Design one length of the floor channel in which a carriage's drag chain lies and rolls. The chain is 64 mm square. Its fixed end bracket is 112 mm wide and 68 mm high.

Lengths of 2,050 mm butt end to end. Measured from one end, supports hold each length at 30, 683, 1,367 and 2,020 mm with one M6 screw each, 53 mm to one side of the centre line. The screw heads are 10.5 mm across and lie inside.

Two of the four lengths in a row carry a chain bracket, one 1,000 mm and the other 1,170 mm from that same end. It is held from below by two M6 screws, 46 mm either side of the centre line. We want one hole pattern for the whole row; one length in it gets a further opening and is drawn apart.

Spatter, dust and the odd boot are to be expected. Sixty a year; our press brake takes 2.5 m.

A U of galvanised sheet 1.9 mm thick, laser-cut flat and bent twice, is enough, because a support comes every 650 to 690 mm. The zinc protects the inside, where the chain rubs paint away.

- **Width:** 130 mm outside leaves 126.2 mm inside, so the 112 mm bracket has 7 mm a side. The support screws' heads also clear the bends.
- **Height:** 80 mm sides stand above both the chain and its 68 mm bracket, so the chain cannot climb out sideways.
- **Holes:** four of 6.6 mm for the supports, and both pairs for the bracket in every length. The spare pairs cost a few seconds of laser time and keep one pattern for the row.

At 2,050 mm the piece fits the brake.

The part in OpenSCAD (millimetres):

```openscad
// Trough.

$fn = 96;

THIN = 1.9;
BEND_R = 2;
CLEAR = 6.6;  // M6
STATION_Y = 3450;  // where a carriage stands, along the row from the middle of the carriages' track
CHAIN_RUNS = [2710, 200];
CHAIN_Y = 750;
CHAIN_HOLES = 92;
TROUGH = [130, 80, 2050];
TROUGH_Y = -3410;
TROUGH_HOLE_X = 53;
TROUGH_END_HOLE = 30;

TROUGH_HOLES = [TROUGH_END_HOLE, TROUGH[2] / 3, 2 * TROUGH[2] / 3, TROUGH[2] - TROUGH_END_HOLE];
CHAIN_ANCHORS = [for (hand = [-1, 1]) CHAIN_Y + hand * (STATION_Y + CHAIN_RUNS[1] - CHAIN_RUNS[0])];

eps = 0.1;

// A rectangle standing on y = 0, with its two lower corners rounded.
module round_bottomed(width, height, r) {
    hull() {
        for (s = [-1, 1])
            translate([s * (width / 2 - r), r])
                circle(r);
        translate([-width / 2, r])
            square([width, height - r]);
    }
}

// The section of a sheet with square bends, open at the top.
module folded(width, height, thickness, bend_r) {
    difference() {
        round_bottomed(width, height, bend_r + thickness);
        translate([0, thickness])
            round_bottomed(width - 2 * thickness, height, bend_r);
    }
}

module hole() {
    translate([0, 0, -eps])
        cylinder(d = CLEAR, h = THIN + 2 * eps);
}

difference() {
    rotate([90, 0, 90])
        linear_extrude(TROUGH[2])
            folded(TROUGH[0], TROUGH[1], THIN, BEND_R);
    for (x = TROUGH_HOLES)
        translate([x, -TROUGH_HOLE_X, 0])
            hole();
    for (y = CHAIN_ANCHORS, s = [-1, 1])
        translate([(y - TROUGH_Y) % TROUGH[2], s * CHAIN_HOLES / 2, 0])
            hole();
}
```
